Design the housing for the foot of a laboratory stand. It covers a steel weight and holds a lift-out controller. Heights are from the bench; x and y are from the footprint's centre, y rearward, in mm.

- Footprint: at most 150 x 120.
- Weight: 124 x 94, at heights 3 to 11. It has 3.4 holes at (±55, 14) and (±30, 39), and side notches 13 deep and 12 wide at y = -32.5.
- Pillar: 8 diameter, rising from the weight at (-56, 41).
- Controller: 110 wide, face sloping 37°. Its foot, 64 wide, stands at height 13 from y = -27 to 7. Its back, 84 wide, climbs at 49° from y = -3, height 14. Side grooves, 1.8 deep and 3 high, pass y = -32.5 at height 21 and open toward the nose.

A 5 N press on the face, acting 34 mm from the foot's rear edge, must not tip the controller. Spills must drain. We need 1,500 a year.

The housing has to locate three things and let liquid out, so I make it one ABS moulding, open below, with 2.5 mm walls. At 132 x 102 mm it clears the weight by more than 1 mm all round.

The controller sits in a hollow whose floor is 2 mm thick and ends just above the steel, which backs it up. Two 2.6 mm pegs enter the side grooves by about 1.5 mm. The press would lift the nose. The pegs act 27 mm from the foot's rear edge, so they carry 5 N x 34 / 27 = 6 N, or 3 N each.

Under each peg is a 6.2 x 6.8 mm hole in the floor, widening downward. It drains spills through the weight's notch, and it lets the mould's core form the peg's underside without a slide.

Four bosses reach down to the weight, cored 2.35 mm for 2.9 mm tapping screws. The pillar passes through an 8.2 mm hole in the roof. The outer walls have 1.5° of draft.

The model, in FreeCAD:

```python
"""Base."""

import FreeCAD as App
import Part
from FreeCAD import Vector
from math import radians, tan

DRAFT, SHUT_OFF = 0.75, 3  # degrees: on walls, and where the mould's halves shut on each other
BASE, BASE_Z, BASE_R, BASE_WALL = (132, 102), (2, 23), 5, 2.5
WEIGHT = (124, 94, 8)
FOOT_H = 3
WEIGHT_TOP = FOOT_H + WEIGHT[2]
WEIGHT_SCREWS = [(side * x, y) for x, y in ((55, 14), (30, 39)) for side in (-1, 1)]
ROD_AT = (-56, 41)
ROD_D = 8
CASE_AT, CASE_SLOPE = (0, -42, 22), 37
CASE = (110, 93)
CASE_RIM = -10
BACK_W, BACK_LOW, BACK_HIGH = 84, 26, (80, -18)
BACK_LOW_Z = CASE_RIM - BACK_LOW * tan(radians(CASE_SLOPE))
HEEL_W, HEEL_Y, HEEL_H = 64, (9, 43), 1  # a foot under the sole that reaches behind the centre of mass
CATCH_AT, CATCH_D, CATCH_DEPTH = (7, -6.5), 2.6, 1.8  # two pegs of the base lie in grooves of the case and hold its nose down
DRAIN, DRAIN_X = (5.4, 6), 54.2  # a hole under each peg lets spills out
PANEL = App.Placement(Vector(*CASE_AT), App.Rotation(Vector(1, 0, 0), CASE_SLOPE))
SOLE = App.Placement(Vector(0, 0, CASE_RIM), App.Rotation(Vector(1, 0, 0), -CASE_SLOPE))


def at(frame, x=0, y=0, z=0):
    return frame.multVec(Vector(x, y, z))


def peg(d, start, end, draft, centre):
    """A pin along z, d across at its start, that narrows toward its end by the draft."""
    length = abs(end - start)
    return Part.makeCone(d / 2, d / 2 - length * tan(radians(draft)), length, Vector(*centre, start), Vector(0, 0, end - start))


def rounded_rectangle(width, depth, radius, centre, z, splines=()):
    """A wire of arcs and lines in turn, from the rear right corner on; those numbered in splines are B-splines."""
    x, y = width / 2 - radius, depth / 2 - radius
    arcs = []
    for i, (cx, cy) in enumerate(((x, y), (-x, y), (-x, -y), (x, -y))):
        middle = Vector(centre[0] + cx, centre[1] + cy, z)
        arcs.append(Part.makeCircle(radius, middle, Vector(0, 0, 1), 90 * i, 90 * (i + 1)))
    edges = []
    for arc, following in zip(arcs, arcs[1:] + arcs[:1]):
        edges += [arc, Part.makeLine(arc.Vertexes[-1].Point, following.Vertexes[0].Point)]
    for i in splines:
        edges[i] = edges[i].Curve.toBSpline(edges[i].FirstParameter, edges[i].LastParameter).toShape()
    return Part.Wire(edges)


def slab(size, radius, start, end, draft=DRAFT, centre=(0, 0), splines=()):
    """A rounded block along z that narrows from its start toward its end; splines number the B-splines of its start."""
    outlines = []
    for z, less, curved in ((start, 0, splines), (end, abs(end - start) * tan(radians(draft)), ())):
        outlines.append(rounded_rectangle(size[0] - 2 * less, size[1] - 2 * less, radius - less, centre, z, curved))
    return Part.makeLoft(outlines, True, True)


CATCH, CRADLE_FLOOR = at(PANEL, 0, *CATCH_AT), at(PANEL * SOLE, z=-HEEL_H).z


def cradle(wall=0.0):
    """The hollow in the base: the controller's foot stands on its floor and reaches into a pocket in the rear slope, and its back lies on that slope."""
    heel, neck = at(PANEL, 0, BACK_LOW, BACK_LOW_Z), at(PANEL, 0, *BACK_HIGH)
    floor, top, outlines = CRADLE_FLOOR - 0.8 * wall, BASE_Z[1] + 1, []
    for z, grow, corner in ((floor, 0, -31), (top, 0.5, -15)):
        rear = heel.y + (neck.y - heel.y) * (z - heel.z) / (neck.z - heel.z) + 1.3 * wall
        half, front = CASE[0] / 2 + 1.2 + grow + wall, CASE_AT[1] - 1 - grow - wall
        side = [(half, front), (half, corner + wall / 2), (BACK_W / 2 + 2 + 8 * grow + wall / 2, rear)]
        points = [Vector(x, y, z) for x, y in side] + [Vector(-x, y, z) for x, y in side[::-1]]
        outlines.append(Part.makePolygon(points, True))
    pocket = slab((HEEL_W + 1 + 2 * wall, HEEL_Y[1] - HEEL_Y[0] + 2.4 + 2 * wall), 3 + wall, floor, top + 1, -1, (0, at(PANEL * SOLE, y=sum(HEEL_Y) / 2).y))
    return [Part.makeLoft(outlines, True, True), pocket]


def drains():
    return [slab(DRAIN, 0.5, CATCH.z, WEIGHT_TOP - 1, -SHUT_OFF, (side * DRAIN_X, CATCH.y)) for side in (-1, 1)]


low, top = BASE_Z
roof = top - BASE_WALL

base = slab(BASE, BASE_R, low, top, 1.5, splines=(0, 2, 3))
base = base.makeChamfer(1.5, [e for e in base.Edges if e.CenterOfMass.z > top - 0.01])

rooms = [slab([v - 2 * BASE_WALL for v in BASE], BASE_R - BASE_WALL, low, roof, 1.5).cut(hollow) for hollow in cradle(BASE_WALL)]
rooms = [room.makeFillet(1, [e for e in room.Edges if e.CenterOfMass.z > roof - 0.01]) for room in rooms]
base = base.cut(rooms[0].common(rooms[1]))

bed, pocket = cradle()
bed = bed.makeFillet(1, bed.Edges)
pocket = pocket.makeFillet(0.5, [e for e in pocket.Edges if e.CenterOfMass.z < CRADLE_FLOOR + 0.01])
base = base.cut([bed, pocket, *drains()])

catch_start = CASE[0] / 2 - CATCH_DEPTH + 0.25
catch_length = CASE[0] / 2 + 3 - catch_start
base = base.fuse([
    Part.makeCylinder(CATCH_D / 2, catch_length, CATCH + Vector(side * catch_start, 0, 0), Vector(side, 0, 0))
    for side in (-1, 1)
])

base = base.fuse([peg(6.4, roof, WEIGHT_TOP, DRAFT, centre) for centre in WEIGHT_SCREWS])
base = base.cut([peg(2.35, WEIGHT_TOP, roof - 0.5, 0.5, centre) for centre in WEIGHT_SCREWS])

base = base.fuse(peg(11.5, roof, roof - 4, DRAFT, ROD_AT))
base = base.cut(peg(ROD_D + 0.2, top, WEIGHT_TOP, -0.5, ROD_AT))

result = base.removeSplitter()
Part.show(result)
```
